- Closes the free end of a small linear module's channel rail, carries the far bearing of its screw and backs a stop bumper.
- Datum: x outward from the rail's end face, y from the rail's centre, z up from its base. The machine plate is at z 0.
- Rail: four M3 threads, 9 deep, at y ±16, z 3.5 and 10.
- Screw axis at y 0, z 13.5. Bearing 5 x 13 x 4 between x 3 and x 7; it must slide as the screw warms. The screw's tip is at x 9.
- Bumper on the rail side: 16 foot, and a spigot 11.6 across and 1.8 long to be pressed in.
- Sensor rail on either side: flat seat at y ±18.8 from z 6.5 to 20.5, M2.5 thread at x 3, z 18.
- Load: 450 N outward along the axis.
- The plate is centred on the screw at assembly.
- 3,000 a year, indoors and dry.

At 3,000 a year a die-cast A380 plate needs machining only at the joint face, the side seats and the holes. The flange is 6 thick, so an M3 x 14 reaches 8 into the rail. Its 3.4 holes leave 0.2 all round for centring on the screw.

A boss 26 wide brings the middle to 10 thick, which covers the screw's tip, and it still clears the cap heads at y ±16. The 13 bore is 8 deep, so the 4 wide bearing has 1 mm to slide inward and more outward.

That leaves a 2 mm web with an 11 hole, which grips the bumper's spigot by 0.6. At 450 N the shear round the 13 bore is about 5.5 MPa (450 / (π x 13 x 2)).

Pockets 6 deep are cored round the bearing, leaving about 2 mm of wall, so that the boss isn't a thick lump that shrinks and turns porous. The outside is drafted 1 degree.

CAD program (CadQuery, mm):

```python
"""End plate. Here x runs inward, toward the rail, so the plate lies between x 0 and x -10; y and z are the brief's."""

import math

import cadquery as cq

ROOT_R = 0.5
JOINT_HOLES = [(y, z) for y in (-16, 16) for z in (3.5, 10)]
AXIS_Z = 13.5
HOUSING_W, HOUSING_BOTTOM, HOUSING_TOP = 39, 0.5, 25.5
DRAFT = 1
CORE_DRAFT = 2.5
CHAMFER = 0.4
PLATE_T, PLATE_FLANGE, PLATE_BOSS = 10, 6, 26
BRACKET_TOP = 27.5
SEAT_Z = 6.2
CAST_WALL, POCKET_R = 2, 1  # cored pockets in the outer face
PLATE_POCKET, PLATE_RIB, PLATE_POCKET_DEPTH = (22, 19), 8, 6
SUPPORT = (5, 13, 4)
PLATE_WEB = 2
BUMPER_HOLE = 11
SENSOR_Y = 18.8
SENSOR_SCREW_Z = 18
SMALL_THREAD = 5.3
PITCH = {2: 0.4, 2.5: 0.45, 3: 0.5}
CLEAR = {2: 2.4, 2.5: 2.9, 3: 3.4}


def end_face(x, way, z=0):
    """A face across the rail, looking along way; the sign of its y follows way."""
    return cq.Plane(origin=(x, 0, z), xDir=(0, way, 0), normal=(way, 0, 0))


def drill_depth(size, thread):
    return thread + 2 * PITCH[size]


def tapped_hole(size, thread, origin):
    """A cutter for a tapped hole, going down along -y from its origin."""
    drill = size - PITCH[size]
    depth = drill_depth(size, thread)
    return (
        cq.Workplane("XY", origin=origin)
        .polyline([
            (0, 0),
            (size / 2, 0),
            (size / 2, -thread),
            (drill / 2, -thread),
            (drill / 2, -depth),
            (0, -depth - 0.3 * drill),
        ])
        .close()
        .revolve(360, (0, 0, 0), (0, 1, 0))
    )


def core():
    """A drafted pocket with a rounded floor, which keeps the walls even."""
    inner, outer, top = PLATE_RIB / 2, PLATE_POCKET[0] / 2, PLATE_POCKET[1] / 2
    wall_r = SUPPORT[1] / 2 + CAST_WALL
    meet = math.sqrt(wall_r**2 - inner**2)
    pocket = (
        cq.Sketch()
        .segment((inner, -meet), (inner, -top))
        .segment((outer, -top))
        .segment((outer, top))
        .segment((inner, top))
        .segment((inner, meet))
        .arc((inner, meet), (wall_r, 0), (inner, -meet))
        .assemble()
        .vertices()
        .fillet(POCKET_R)
        .reset()
    )
    return (
        cq.Workplane(end_face(-PLATE_T, 1, AXIS_Z))
        .placeSketch(pocket)
        .extrude(PLATE_POCKET_DEPTH, taper=CORE_DRAFT)
        .faces(">X")
        .edges()
        .fillet(ROOT_R)
    )


def sensor_seat(start, end, screw_x):
    """A cutter for the sensor rail's seat and screw on the +y side of a housing."""
    return (
        cq.Workplane("XY", origin=(start, SENSOR_Y, SEAT_Z))
        .box(end - start, 1, BRACKET_TOP, centered=False)
        .union(tapped_hole(2.5, SMALL_THREAD, (screw_x, SENSOR_Y, SENSOR_SCREW_Z)))
    )


def drafted_block(width, length):
    outline = (
        cq.Sketch()
        .rect(width, HOUSING_TOP - HOUSING_BOTTOM)
        .vertices()
        .fillet(0.8)
        .reset()
    )
    return (
        cq.Workplane(end_face(0, -1, (HOUSING_BOTTOM + HOUSING_TOP) / 2))
        .placeSketch(outline)
        .extrude(length, taper=DRAFT)
    )


def end_plate_casting():
    pocket = core()  # cored out round the bearing
    return (
        drafted_block(HOUSING_W, PLATE_FLANGE)
        .union(drafted_block(PLATE_BOSS, PLATE_T))
        .cut(pocket)
        .cut(pocket.mirror("XZ"))
    )


plate = end_plate_casting()

# the screws of the rail's end
plate = (
    plate.copyWorkplane(cq.Workplane(end_face(0, 1)))
    .pushPoints(JOINT_HOLES)
    .hole(CLEAR[3], PLATE_FLANGE)
)

# the support bearing floats in this bore; the web backs the bumper
plate = (
    plate.copyWorkplane(cq.Workplane(end_face(-PLATE_T, -1)))
    .pushPoints([(0, AXIS_Z)])
    .cskHole(SUPPORT[1], SUPPORT[1] + 2 * CHAMFER, 90, depth=PLATE_T - PLATE_WEB)
)
plate = (
    plate.copyWorkplane(cq.Workplane(end_face(-PLATE_T, -1)))
    .pushPoints([(0, AXIS_Z)])
    .hole(BUMPER_HOLE)
)

# a seat for the sensor rail on either side
rail_seat = sensor_seat(-PLATE_FLANGE, 0, -PLATE_FLANGE / 2)
plate = plate.cut(rail_seat).cut(rail_seat.mirror("XZ"))

result = plate
```
